A motor's angle is read from a small magnet at the tail of its steel rotor shaft. If the magnet sat directly on the steel, much of its field would close through the shaft and not reach the sensor. A part is needed to carry it.

- The shaft is 8 mm across. Its end face is the datum and has a bore 5.1 mm wide and 4 mm deep.
- The magnet is a disc, 6 mm across and 2.5 mm thick, magnetised across its diameter. Its outer face must stand 3.3 mm beyond the datum, on the shaft's axis.
- The rear bearing, with an 8 mm bore, must slide off over the part.
- It turns at up to 630 rpm, indoors, with no load but its own weight.
- Sixteen are needed a year.

The material must be non-magnetic, and 6061-T6 aluminium is that and turns easily. The whole part comes from one bar, so spigot and magnet pocket share an axis.

A 5.04 mm spigot, 3.5 mm long, goes into the shaft's bore. The 0.06 mm difference holds the glue, and the bore's last 0.5 mm stays free, so the shoulder seats on the shaft's end and sets the height.

The head is 7.8 mm across, and the 8 mm bearing passes over it. Its pocket is 6.1 mm wide and 1.5 mm deep with a flat floor. The magnet stands 1 mm out of the pocket, and its face comes 3.3 mm from the shaft. Between the magnet's back and the steel rim lies 0.8 mm of aluminium, and behind its middle the whole spigot. The pocket's wall is 0.85 mm, enough for a part that only locates a glued magnet.

CAD program (CadQuery, mm):

```python
"""Magnet holder. Keeps the steel shaft from shorting the encoder magnet's poles.
The shaft's end face lies at z = -44, and the magnet looks toward -z."""

import cadquery as cq

GLUE = 0.06
LEAD = 0.4
ROTOR_BEARING = (8, 16, 5)
REAR_BEARING_Z = -44.5
MAGNET_Z = -47.3
MAGNET_D, MAGNET_T = 6, 2.5
SHAFT_END, HOLDER_BORE, HOLDER_DEPTH = REAR_BEARING_Z + 0.5, 5.1, 4

MAGNET_SEAT, HOLDER_D, HOLDER_TOP = MAGNET_D + 0.1, ROTOR_BEARING[0] - 0.2, SHAFT_END + HOLDER_DEPTH - 0.5

holder = (
    cq.Workplane("XY", origin=(0, 0, MAGNET_Z + 1))
    .circle(HOLDER_D / 2)
    .extrude(SHAFT_END - (MAGNET_Z + 1))
    .faces(">Z")
    .workplane()
    .circle((HOLDER_BORE - GLUE) / 2)
    .extrude(HOLDER_TOP - SHAFT_END)
    .faces(">Z")
    .chamfer(LEAD)
    .faces("<Z")
    .workplane()
    .hole(MAGNET_SEAT, MAGNET_T - 1)
)

result = holder
```
